A lid must close the end of each wrist joint of a robot arm over its circuit board, keep out splashes to IP54 and come off for service; three per arm make 300 a year. Heights count from the board's top face on the joint's axis: the housing's rim, 76 mm outside and 67 mm inside, lies in a plane tilted by 22° that crosses the axis 1 mm up, and three standoffs with M3 threads end 15 mm up, 25.5 mm from the axis, at 60°, 180° and 300° from the rim's high side. A foam gasket 3 mm thick lies on the rim and seals when pressed to 2 mm, the tallest piece inside reaches 19 mm up near the high side, the wires to the board's plugs bow up to about 23 mm near the axis, and the screws have 5.5 mm heads with their own O-rings.

The gasket seals only at the right squeeze, so the screws must not set it. Three bosses inside the lid come to rest on the standoffs just when the gap at the rim is 2 mm, and tightening further changes nothing.

The screw heads sit deep in wells, on floors 2 mm thick, where their O-rings seal. The wells widen outward by about 1.4° and the bosses follow, so the whole lid releases in one straight pull.

The outside narrows from 76 mm at the rim to 68 mm at the top, which gives the side walls their draft too. The top is tilted by 6° and rounded by 6 mm. It lies about 26.5 mm up on the axis; its underside, 2 mm lower, clears the tallest piece inside and passes about 1 mm over the wires.

PC-ABS with an even 2 mm wall takes knocks well. At 300 a year, a simple two-part mould without slides pays for itself.

CAD program (build123d, mm):

```python
"""Small lid. z runs along the joint's axis, and z = 0 lies 71.1 below the board's top face; +x points to the rim's high side."""

import math
from types import SimpleNamespace as Sizes
from build123d import *

BOARD_T = 1.6
RIM_ANGLE = 22
GASKET_GAP = 2
SMALL = Sizes(
    name="Small", r=38, start=4, branch_z=47.65, branch_l=47, rim=24.5, lid_top=50, lid_tilt=6, lid_r=34, lid_edge=6, lid_wall=2, standoff=14, pillars=(15, 15, 15),
    seat_r=36, seat_l=8.4, socket_r=32.5, spigot_l=8, spigot_bore=27.5, flange=2, web=1.5, seam_z=4.3, seam_n=6, screw=3, seam_l=8,
    gear_r=35, spline_r=25, cup_r=17.8, spline_z=3, ring_z=9, gear_z=23, ring_pcr=32, spline_pcr=22, gear_n=8, ring_l=20, hub_l=10,
    bearing=(17, 26, 5), race=19.9, front_z=24.8, bulkhead=28.5, stator_r=25, gap_r=15, stack_z=32.5, stack=14, end_turn=3, rotor_bore=21,
    room_r=33.5, shield_z=50.5, shield_pcr=29.2, shield_screw=4, tube=(12, 10), ring_seat=11.4, seal=(15, 21, 3), boss=(13, 4.5), dowel=(4, 8), star_r=15, star_t=2, coil=(15, 10), magnet_r=10.5, disc_r=14.5,
    retainer_t=1, clutch_r=11, clutch_spring=1.6, circlip=(15.2, 1, 2.2), ties=(15.5, 15.5),
    board_r=31, board_flat=25, pillar_r=25.5, torque=(14, 28), branch_plug=(16, 11), tube_plug=(-17.5, 2), motor_plug=(20.25, -9), brake_plug=(-17, 12))
SHIELD_T = 5
PILLAR_ANGLES = (60, 180, 300)


def polar(r, angle, *rest):
    return (r * math.cos(math.radians(angle)), r * math.sin(math.radians(angle)), *rest)


def mouth(hole, lift=0.0):
    """The place of a screw's head over a hole."""
    return Plane(Vector(hole.at) - Vector(hole.along) * lift, z_dir=-Vector(hole.along)).location


def drill(holes):
    """Cuts a list of holes, with their threads, countersinks, counterbores and drill points."""
    cutters = []
    for h in holes:
        r = (h.ream or h.d) / 2
        top = h.tap / 2 or r
        side = [(top, 0)]
        if h.sink:
            side = [(h.sink / 2 + 1, 1), (top, top - h.sink / 2)]
        if h.counterbore:
            side = [(h.counterbore[0] / 2, 0), (h.counterbore[0] / 2, -h.counterbore[1]), (top, -h.counterbore[1])]
        if h.tap:
            side += [(top, -h.tap_depth), (r, -h.tap_depth)]
        section = [(0, side[0][1]), *side, (r, -h.depth), (0, -h.depth - 0.6 * r)]
        cutters.append(mouth(h) * Solid.revolve(Face(Wire.make_polygon([(x, 0, z) for x, z in section])), 360, Axis.Z))
    add(cutters, mode=Mode.SUBTRACT)


def chamfered(points):
    """An outline whose corners (u, v, c) are broken by c."""
    out = []
    for k, p in enumerate(points):
        if len(p) == 2:
            out.append(p)
            continue
        for q in (points[k - 1], points[(k + 1) % len(points)]):
            share = p[2] / math.dist(p[:2], q[:2])
            out.append((p[0] + (q[0] - p[0]) * share, p[1] + (q[1] - p[1]) * share))
    return out


def outline(points):
    """A sketch whose corners (u, v, r) are rounded by r."""
    with BuildSketch() as s:
        Polygon(*[p[:2] for p in points], align=None)
        for u, v, r in (p for p in points if len(p) == 3):
            fillet(s.vertices().sort_by_distance((u, v, 0))[0], r)
    return s.sketch


def turn(profile, at=Location(), mode=Mode.ADD):
    """Revolves a profile of (radius, z) about the z axis of a place."""
    revolve(at * (Plane.XZ * outline(chamfered(profile))), Axis(at), mode=mode)


def turned_piece(profile, holes=()):
    with BuildPart() as p:
        turn(profile)
        if holes:
            drill(holes)
    return p.part


def shield_top(j):
    return j.shield_z + SHIELD_T


def board_z(j):
    return shield_top(j) + j.standoff


def pillar_tops(j):
    """Where the lid's three bosses stand on their pillars, which set the gasket's squeeze."""
    return [Pos(polar(j.pillar_r, a, board_z(j) + BOARD_T + length)) for a, length in zip(PILLAR_ANGLES, j.pillars)]


def slanted_circle(r, z, angle):
    """The ellipse in which a slanted plane cuts a cylinder."""
    with BuildSketch(Plane(Pos(0, 0, z) * Rot(0, -angle, 0))) as s:
        Ellipse(r / math.cos(math.radians(angle)), r)
    return s.sketch


def lid_body(j, wall=0.0):
    """The lid's outer form, or with a wall the room inside it."""
    rim_z = j.branch_z + j.rim + GASKET_GAP / math.cos(math.radians(RIM_ANGLE))
    with BuildPart() as p:
        loft([slanted_circle(j.r - wall, rim_z - 0.2 * wall, RIM_ANGLE), slanted_circle(j.lid_r - 0.85 * wall, j.branch_z + j.lid_top - wall, j.lid_tilt)], ruled=True)
        fillet(p.faces().filter_by(GeomType.PLANE).sort_by(Axis.Z)[-1].edges(), j.lid_edge - wall)
    return p.part


def lid_wells(j):
    """The drafted wells and holes of the three lid screws."""
    well = turned_piece([(0, 0), (1.7, 0), (1.75, j.lid_wall), (3.2, j.lid_wall), (3.2 + 0.025 * 40, j.lid_wall + 40), (0, j.lid_wall + 40)])
    return [at * well for at in pillar_tops(j)]


def lid_room(j):
    boss = 3 + 0.8 * j.lid_wall
    with BuildPart() as p:
        add(lid_body(j, j.lid_wall))
        for at in pillar_tops(j):
            turn([(0, 0), (boss, 0, 0.6), (boss + 0.025 * 40, 40), (0, 40)], at, Mode.SUBTRACT)
    return p.part


j = SMALL

with BuildPart() as p:
    add(lid_body(j))
    add(lid_room(j), mode=Mode.SUBTRACT)
    add(lid_wells(j), mode=Mode.SUBTRACT)

result = p.part
```
